At each upright corner of an oil tank two walls of 1 mm sheet each end 3 mm short of the corner. This part closes the gap from outside, oil-tight for 25 years.

Take as datum the line where the walls' outer faces would cross. Below the part is the edge of a pan, 4.76 mm thick; above it is the foot of a rim, 6.35 mm thick. Both have a square inner corner on the datum, and they are 808.8 mm apart. The part is joined to both and to both walls.

On the short wall's side an upright stiffening rod of 5 mm lies on the part, its centre 47 mm from the datum. That wall's first fin begins at 64 mm. In a fault, oil presses outward with 0.36 bar. Two corners are left-handed and two right-handed; one part for all would be welcome. That makes 1600 a year.

A bent angle of 3.04 mm S235 covers the gap and gives each wall a lap to weld to. It is laser-cut and bent once.

The bend has to be tight. Pan and rim have square inner corners, and the post's end must cover them or the weld has a hole to bridge. With an inside radius of 3.04 mm the post reaches 3.04 - 0.414 x 3.04 = 1.8 mm past that corner. With a radius of 8 mm it would fall short.

The leg on the short wall is 52 mm long. The rod's far side is at 49.5, so 2.5 mm remain for its weld, and the leg still ends 12 mm before the fin. The leg on the long wall is 14 mm, which laps the sheet by 11.

The ends are plain and square, so top and bottom are alike. Turned over, the same post fits a corner of the other hand.

The model, in CadQuery:

```python
"""Corner post. Welded all round: to both walls, to the pan's edge and to the rim's foot."""

import cadquery as cq

SKID_H = 40
PAN_H = 146
PAN_TOP = SKID_H + PAN_H
POST_T, POST_LONG, POST_SHORT = 3.04, 14, 52
POST_R = POST_T  # a tight bend covers the square corners of pan and rim by 1.8
RIM_H = 50.8
COVER_T = 7.94
COVER_TOP = 1058
COVER_UNDER = COVER_TOP - COVER_T
STOP = 4.5
RIM_TOP = COVER_UNDER - STOP
RIM_FOOT = RIM_TOP - RIM_H

result = (
    cq.Workplane("XY")
    .moveTo(0, -POST_LONG)
    .lineTo(POST_T, -POST_LONG)
    .lineTo(POST_T, -POST_R)
    .tangentArcPoint((-POST_R, POST_T), relative=False)
    .lineTo(-POST_SHORT, POST_T)
    .lineTo(-POST_SHORT, 0)
    .lineTo(-POST_R, 0)
    .tangentArcPoint((0, -POST_R), relative=False)
    .close()
    .extrude((RIM_FOOT - PAN_TOP) / 2, both=True)
)
```
